Frame plate for a 1.8 kg indoor drone, 300 a year. Datum: middle of the four motors, x right as seen from the front, y rearward.

- Motors hang below at (±102.5,±77): M3 on a 16 mm circle, 7 mm relief, 11.8 N lift each. Cage carriers lie on top.
- Posts below, M3: (±28.5,-103), (±28.5,35), (±28.5,108). The battery slides close under the plate between them.
- Boards above, M3: (±15.25,±15.25), (±15,51), (0,90), (±24.5,-83.5), (±24.5,-32.5). Cover: (±42.5,-82), (±42.5,30).
- Damper necks: 7 mm at (±24.5,76), (±24.5,127); 5.5 mm at (-26.5,-138.5), (38.5,-138.5), (-9.5,-100), (20,-100).
- Lamps, M3: (±82.9,-120), (±71.2,-122.5).
- Controller covers, 2.2 mm screws: 18.8 and 62.6 mm from each motor, inward at 33°; the first 6.6 mm left.
- Capacitor holder: 2.2 mm screws (42,±12.5), 10 mm sleeve (35.2,0).
- Battery socket (0,78): 20.8 x 10.4, corners cut at -x.
- Downward sensor (0,110): M2 10 mm fore and aft.
- Camera looks down through x -12 to 24, ahead of y -113.
- Antenna cables run from tail to rear motors. A 2.5 mm cable tie holds them at the tail, through a slot at (0,131.6).

One flat plate holds every mount in one plane, so I rout it from phenolic laminate, which also insulates the boards above it. Each motor gets an arm 18 mm wide.

Thickness follows from stiffness. At full thrust, 62.6 mm from the motor, a 4 mm arm turns its motor by about 2 degrees, taking 7 GPa; a 3 mm arm would turn it by 4.7. Stress at the screw hole there is 11.8 × 62.6 / 41 = 18 MPa.

Two 8 mm stays join the tail to the rear motors and carry the antenna cables. Two short beams carry the lamps, and a notch between two front tongues leaves the camera its view down. Windows in the spine save weight and let air through. Outline corners have 3 mm radii.

Seven screws over the battery's path are countersunk from below, so their heads lie flush. The damper holes are chamfered on top, where the rubber heads are pulled in. The socket's opening keeps the cut corners, so it passes one way round only.

The model, in CadQuery:

```python
"""Main plate. Spine, four arms, two rear stays and two front beams in one plate; z = 0 is its top, and z points up."""

import math
import cadquery as cq

TIE_GRIP = 4.7
TIE_SLOT = (4.2, 1.5)
PLATE = 4
MOTOR_X, MOTOR_Y = 102.5, 77
ARM_ANGLE, ARM_WIDTH, MOTOR_PAD = 33, 18, 12  # arm outline
SPINE, WAIST, TAIL = 39, 48, 35  # half widths of the main plate
SPINE_FRONT, TAIL_END = -111, 137
OUTLINE = [(SPINE + 6, SPINE_FRONT - 16), (SPINE + 6, SPINE_FRONT - 4), (SPINE, SPINE_FRONT + 8), (SPINE, -97), (WAIST, -89), (WAIST, 42), (TAIL, 66), (TAIL, TAIL_END - 6), (TAIL - 3, TAIL_END)]
WINDOWS = [(-18, 18, -92, -33), (-10, 10, -18, 18), (-22, 22, 23, 44), (-14, 14, 58, 66), (16, 29, 87, 101), (-29, -16, 87, 101),
           (23, 32, -77, -39), (-32, -23, -77, -39), (-34, -22, -12, 14)]  # they save weight and let the cooling air out
STAY_WIDTH, STAY_ROOT, STAY_TIP = 8, (TAIL - 3, TAIL_END - 4), (MOTOR_X - 4, MOTOR_Y)  # from the tail to each rear motor
ARM_LENGTH, TONGUE, BEAM = 85, 13, (48, 13, 2, 15)  # a pod's beam: inward, outward, front, rear
CLEAR_M2 = 2.6
CLEAR_M3 = 3.4
COUNTERSINK = 6.72
PLAY = 0.3                       # between a printed or moulded face and what it must clear
LEAD_IN = 0.5                    # chamfer of the holes that the dampers are pulled into
MOTOR_BOLT_CIRCLE = 16           # the 16 x 16 pattern of 2207 motors
ROTORS = {"front left": (-1, -1, 183), "front right": (1, -1, -31), "rear right": (1, 1, 88), "rear left": (-1, 1, 0)}  # side, end, blade angle
XT90 = (20.8, 10.4, 11, 4.5, 10.9, 2)
ESC_SCREWS = [(18.8, 6.6), (62.6, 0)]  # the first stands beside the motor's leads, the second in an ear
POST_X, POST_FRONT, POST_REAR = 28.5, -103, 35
SHORT_POST_Y = 108
SOCKET_Y = 78                    # middle of the battery's socket
CAPACITOR_X = 39.5
HOLDER_EARS = [(2.5, s * 12.5) for s in (-1, 1)]
LINER_X, LINER_D = -4.3, 10      # the holder lines the hole for its leads
FLOW_Y, FLOW_SCREW = 110, 10     # downward sensor
COVER_EARS = [(s * 42.5, y) for s in (-1, 1) for y in (-82, 30)]
STACK = 30.5                     # flight controller hole pattern
STACK_HOLES = [(x * STACK / 2, y * STACK / 2) for x in (-1, 1) for y in (-1, 1)]
SOCKET_HOLES = [(-15, 51), (15, 51), (0, SOCKET_Y + 12)]
DRIVER_Y = -58
DRIVER_HOLES = [(x * 24.5, y * 25.5) for x in (-1, 1) for y in (-1, 1)]
BALL_DAMPERS = [(s * 24.5, y) for s in (-1, 1) for y in (76, 127)]
BALL_DAMPER = (18, 10, 7, 3)     # body, gap, neck, upper plate
TILT_Y = -133
BAR_DAMPERS = [(-26.5, -5.5), (38.5, -5.5), (-9.5, 33), (20, 33)]
BAR_DAMPER = (10, 6, 5.5, 2.5)   # body, gap, neck, upper plate
POD_X = 79
POD_Y = -130.5
POD_YAW = 12
POD_SCREWS = [(-6, 9.5), (6, 9.5)]
BOTH = (-1, 1)
POSTS = [(s * POST_X, y) for s in BOTH for y in (POST_FRONT, POST_REAR)]


def polar(radius, angle, centre=(0, 0)):
    return centre[0] + radius * math.cos(math.radians(angle)), centre[1] + radius * math.sin(math.radians(angle))


def patch(x0, x1, y0, y1, place=cq.Location((0, 0, 0))):
    """A rectangle between its limits."""
    return (
        cq.Workplane(cq.Plane(place))
        .center((x0 + x1) / 2, (y0 + y1) / 2)
        .rect(abs(x1 - x0), abs(y1 - y0))
        .extrude(-PLATE)
    )


def bar(a, b, width):
    """A round-ended bar between two points."""
    angle = math.degrees(math.atan2(b[1] - a[1], b[0] - a[0]))
    return (
        cq.Workplane("XY", origin=((a[0] + b[0]) / 2, (a[1] + b[1]) / 2, 0))
        .slot2D(math.dist(a, b) + width, width, angle)
        .extrude(-PLATE)
    )


def keyed(kind, less=0):
    """The shell's section; its corners are cut at minus."""
    x, y = kind[0] / 2 - less, kind[1] / 2 - less
    cut = kind[1] / 3 - less / 2
    return [(x, -y), (x, y), (cut - x, y), (-x, y - cut), (-x, cut - y), (cut - x, -y)]


def arm_place(side, end):
    """At a motor's axis: x runs along the arm toward the middle."""
    x, y = polar(1, ARM_ANGLE)
    return cq.Location((side * MOTOR_X, end * MOTOR_Y, 0), (0, 0, 1), math.degrees(math.atan2(-end * y, -side * x)))


def pod_place(side):
    return cq.Location((side * POD_X, POD_Y, 0), (0, 0, 1), side * POD_YAW)


def placed(places, spots):
    """The spots of every place, in the plate's frame."""
    return [(place * cq.Location((x, y, 0))).toTuple()[0][:2] for place in places for x, y in spots]


ARMS = [arm_place(side, end) for side, end, _ in ROTORS.values()]
PODS = [pod_place(side) for side in BOTH]
MOTOR_SCREWS = [polar(MOTOR_BOLT_CIRCLE / 2, 45 + 90 * k) for k in range(4)]

dampers, (inward, outward, front, rear) = [(x, TILT_Y + y) for x, y in BAR_DAMPERS], BEAM
(left, tip), (right, _) = dampers[:2]
motors = placed(ARMS, [(0, 0)])

# the battery's socket passes one way round only
keyway = (
    cq.Workplane("XY", origin=(0, SOCKET_Y, 0))
    .polyline(keyed(XT90, -2 * PLAY))
    .close()
    .extrude(-PLATE)
    .edges("|Z")
    .fillet(1.6)
)

plate = cq.Workplane("XY").polyline(OUTLINE + [(-x, y) for x, y in reversed(OUTLINE)]).close().extrude(-PLATE)
for arm in ARMS:
    plate = plate.union(patch(0, ARM_LENGTH, -ARM_WIDTH / 2, ARM_WIDTH / 2, arm))
plate = plate.union(cq.Workplane("XY").pushPoints(motors).circle(MOTOR_PAD).extrude(-PLATE))
for side, x in zip(BOTH, (left, right)):
    plate = (
        plate.union(patch(x - TONGUE / 2, x + TONGUE / 2, tip - TONGUE / 2, SPINE_FRONT - 10))
        .union(bar((side * STAY_ROOT[0], STAY_ROOT[1]), (side * STAY_TIP[0], STAY_TIP[1]), STAY_WIDTH))
        .union(patch(-side * inward, side * outward, front, rear, pod_place(side)))
    )
plate = plate.cut(patch(left + TONGUE / 2, right - TONGUE / 2, tip - TONGUE, SPINE_FRONT))  # the camera looks down through this notch
for window in WINDOWS:
    plate = plate.cut(patch(*window))

# the stays already run smoothly into the tail's end
plate = plate.edges("|Z").filter(lambda e: e.Center().y < TAIL_END - 2).fillet(3)

plate = (
    plate.cut(keyway)
    .cut(patch(-5, 5, FLOW_Y - 6.5, FLOW_Y + 6.5).edges("|Z").fillet(2))
    .cut(cq.Workplane("XY", origin=(0, TAIL_END - TIE_GRIP - TIE_SLOT[1] / 2, 0)).slot2D(*TIE_SLOT).extrude(-PLATE))
)

m3_holes = (
    placed(ARMS, MOTOR_SCREWS)
    + placed(PODS, POD_SCREWS)
    + POSTS
    + COVER_EARS
    + [(x, DRIVER_Y + y) for x, y in DRIVER_HOLES]
    + [(s * POST_X, SHORT_POST_Y) for s in BOTH]
)
m2_holes = (
    placed(ARMS, ESC_SCREWS)
    + [(CAPACITOR_X + x, y) for x, y in HOLDER_EARS]
    + [(0, FLOW_Y + s * FLOW_SCREW) for s in BOTH]
)
plate = (
    plate.copyWorkplane(cq.Workplane("XY"))
    .pushPoints(motors)
    .hole(7)
    .pushPoints(m3_holes)
    .hole(CLEAR_M3)
    .pushPoints(m2_holes)
    .hole(CLEAR_M2)
    .pushPoints([(CAPACITOR_X + LINER_X, 0)])
    .hole(LINER_D + 2 * PLAY)
)

# holes for the necks of dampers, with a lead-in at the top, where their heads enter
for spots, damper in ((dampers, BAR_DAMPER), (BALL_DAMPERS, BALL_DAMPER)):
    plate = plate.pushPoints(spots).cskHole(damper[2], damper[2] + 2 * LEAD_IN, 90)

# these screws lie flush above the battery
underside = cq.Plane(origin=(0, 0, -PLATE), xDir=(1, 0, 0), normal=(0, 0, -1))  # its y points to the front
plate = (
    plate.copyWorkplane(cq.Workplane(underside))
    .pushPoints([(x, -y) for x, y in STACK_HOLES + SOCKET_HOLES])
    .cskHole(CLEAR_M3, COUNTERSINK, 90)
)

result = plate
```
